Between a hand lever's sprung stem and a live rocking contact, at up to 250 V, sits a sliding piece that must push the contact and insulate the stem. Datum: its lower end, z up; mm.

- Stem: 3.5 across at the top, narrowing by 0.6° a side to 3.28 at its end, z 3.9. The piece slides up it by 2.2 in use. A shoulder at z 14.6 limits its length.
- Spring: 2.3 outside, pushing down with 5 to 13 N; 13.4 long when its upper end is at z 14.8.
- Contact: two silvered ramps at 35°, rising from a trough about 2.6 wide, then steeper ones at 62°. It must centre on the first and slide on both, greased.
- It swings 14.5° each way about z 16.6, through a slot 5.8 wide.
- Arcs occur nearby.
- 200,000 a year.

Sliding, insulating and standing near arcs suggest flame-retardant nylon, PA6 V0. It is left unfilled, since glass fibres would scrape the silver. The piece is a moulded cup that shrouds both stem and spring.

Outside it is 5.2 mm at the open end, which leaves 0.3 mm a side in the slot. It is 11.9 mm long: raised by 2.2 mm it ends at z 14.1, below the shoulder.

The bore is 3.7 mm at its mouth and has the stem's taper as its draft. At full travel the stem's end still has about 0.2 mm of diametral clearance, so the taper does not wedge. The wall is 0.75 mm.

The floor is 1.4 mm thick and carries the spring. It allows 2.5 mm of travel. A 1.7 mm radius round the nose rides on the ramps. The gate is at the open end, away from the sliding faces.

The model, in CadQuery:

```python
"""Plunger."""

import math

import cadquery as cq

DRAFT = 0.6
PLUNGER_D, PLUNGER_L, PLUNGER_NOSE_R, PLUNGER_BORE, PLUNGER_FLOOR = 5.2, 11.9, 1.7, 3.7, 1.4

# Radii at the lower ends of the drafted outside and bore
slope = math.tan(math.radians(DRAFT))
nose_r = PLUNGER_D / 2 - PLUNGER_L * slope
floor_r = PLUNGER_BORE / 2 - (PLUNGER_L - PLUNGER_FLOOR) * slope

plunger = (
    cq.Workplane("XZ")
    .polyline([
        (0, 0),
        (nose_r, 0),
        (PLUNGER_D / 2, PLUNGER_L),
        (PLUNGER_BORE / 2, PLUNGER_L),
        (floor_r, PLUNGER_FLOOR),
        (0, PLUNGER_FLOOR),
    ])
    .close()
    .revolve(360, (0, 0, 0), (0, 1, 0))
    .faces("<Z").edges().fillet(PLUNGER_NOSE_R)
)

result = plunger
```
